Two folding blades of a 1,076 mm propeller hang on this hub. With the motor's top face and the rotor's axis as datums, the motor offers a flat 66 mm across, a 15.9 mm pilot standing 3 mm up and M4 threads at (±11, ±17); each blade turns on a shoulder screw, 8 x 25 mm with an M6 end, 44 mm from the axis; its eye is 33.6 mm across, and bush and washers stack to 16 mm; above them lies a 5 mm top plate that shares the load and takes an M4 screw 23 mm either side of the axis. At 3,300 rpm each blade pulls outward with about 4.9 kN, and by hand it must fold 90° either way and stop. Spray and dust are constant, and we need 1,600 hubs a year.

The blades' pull decides this part. The screw is held below and above the blade, and the hub takes just over half of the 4.9 kN, about 2.6 kN. The 25 mm shoulder spans 5 mm of plate and 16 mm of stack, so 4 mm is left for a bored seat in the hub: 2,600 / (8 × 4) = 81 MPa of bearing pressure, which milled 6061-T6 stands.

Both seats are bored to H7 in one set-up and lie within 0.03 mm, so that both screws enter hub and plate.

Two posts, 8 mm thick, rise between the eyes. They carry the plate 16 mm above the blade seats, take its M4 screws and stop the folded blades. A 16 mm bore centres the hub on the pilot.

The foot is only 5 mm thick and the pull acts about 10 mm above its middle, so it leans on the motor's top for stiffness. An overspeed run must prove that.

The part in FreeCAD (millimetres):

```python
"""Hub. The motor's top face, on which it stands, lies at z = 44; the rotor's axis is z."""

import math
import FreeCAD as App
import Part
from FreeCAD import Vector

BELL_Z = (11, 38, 41, 44)
HUB_SCREW, PIVOT_R, HUB_Z, POST_X, POST_Y = (11, 17), 44, (49, 59, 75), (19, 27), 17
BLADE_BOLT = (8, 25)
BOLT_SINK = 4
HUB_PILOT = 16


def pair(x, y):
    """The four places (+-x, +-y)."""
    return [(i * x, j * y) for i in (-1, 1) for j in (-1, 1)]


def both(half):
    """An outline that is symmetric about its first axis, from one half."""
    return [*half, *[(p[0], -p[1], *p[2:]) for p in reversed(half)]]


def outline(points, z):
    """A face through square corners (x, y) or (x, y, radius)."""
    corners = []
    for before, p, after in zip(points[-1:] + points[:-1], points, points[1:] + points[:1]):
        here = Vector(p[0], p[1], z)
        if len(p) > 2:
            a = (Vector(before[0], before[1], z) - here).normalize()
            b = (Vector(after[0], after[1], z) - here).normalize()
            corners.append([here + a * p[2], here + (a + b) * (p[2] * (1 - math.sqrt(0.5))), here + b * p[2]])
        else:
            corners.append([here])
    edges = []
    for corner, following in zip(corners, corners[1:] + corners[:1]):
        if len(corner) == 3:
            edges.append(Part.Arc(*corner).toShape())
        if (corner[-1] - following[0]).Length > 1e-6:
            edges.append(Part.makeLine(corner[-1], following[0]))
    return Part.Face(Part.Wire(edges))


def slab(points, start, end):
    """Extrudes an outline between two heights."""
    return outline(points, start).extrude(Vector(0, 0, end - start))


def bore(places, d, start, end):
    """Round holes along z, d across."""
    way = Vector(0, 0, math.copysign(1, end - start))
    return [Part.makeCylinder(d / 2, abs(end - start), Vector(x, y, start), way) for x, y in places]


def lead_in(places, d, mouth, way, size=0.5):
    """Chamfers the mouth of a bore that goes in along way."""
    return [Part.makeCone(d / 2 + size, d / 2 - 0.2, size + 0.2, Vector(x, y, mouth), Vector(0, 0, way))
            for x, y in places]


AXIS = [(0, 0)]
POST_SCREW_X, POST_TAP, HUB_FOOT_Y, HUB_BAR_Y = sum(POST_X) / 2, 10, 23, 12
PIVOT_HOLES = [(-PIVOT_R, 0), (PIVOT_R, 0)]
HUB_TIP = [(POST_X[1], HUB_BAR_Y, 3.5), (PIVOT_R, HUB_BAR_Y)]
HUB_FOOT = both([*[(-p[0], *p[1:]) for p in HUB_TIP[::-1]], (-POST_X[1], HUB_FOOT_Y, 6), (POST_X[1], HUB_FOOT_Y, 6), *HUB_TIP])
HUB_POST = [(POST_X[0], POST_Y, 1), (POST_X[1], POST_Y, 1)]
HUB_BAR = both([*HUB_POST, *HUB_TIP])

foot, bar, post = HUB_Z

# round end of an arm, about the pivot
tip_start = Vector(PIVOT_R, HUB_BAR_Y, BELL_Z[3])
tip_end = Vector(PIVOT_R, -HUB_BAR_Y, BELL_Z[3])
tip_arc = Part.Arc(tip_start, Vector(PIVOT_R + HUB_BAR_Y, 0, BELL_Z[3]), tip_end).toShape()
tip_face = Part.Face(Part.Wire([tip_arc, Part.makeLine(tip_end, tip_start)]))
tip = tip_face.extrude(Vector(0, 0, bar - BELL_Z[3]))

# the posts carry the top plate and stop the folded blades
arm = [slab(HUB_BAR, foot, bar), slab(both(HUB_POST), bar, post), tip]
opposite = [s.rotated(Vector(0, 0, 0), Vector(0, 0, 1), 180) for s in arm]
hub = slab(HUB_FOOT, BELL_Z[3], foot).multiFuse(arm + opposite).removeSplitter()

for holes in (
    bore(pair(*HUB_SCREW), 4.5, BELL_Z[3], bar),
    bore(PIVOT_HOLES, 6, BELL_Z[3], bar),
    bore(PIVOT_HOLES, BLADE_BOLT[0], bar - BOLT_SINK, bar),
    lead_in(PIVOT_HOLES, BLADE_BOLT[0], bar, -1, 0.3),
    bore([(-POST_SCREW_X, 0), (POST_SCREW_X, 0)], 4, post, post - POST_TAP),
    bore(AXIS, HUB_PILOT, BELL_Z[3], foot),
    lead_in(AXIS, HUB_PILOT, BELL_Z[3], 1),
):
    hub = hub.cut(holes)

result = hub
Part.show(result)
```
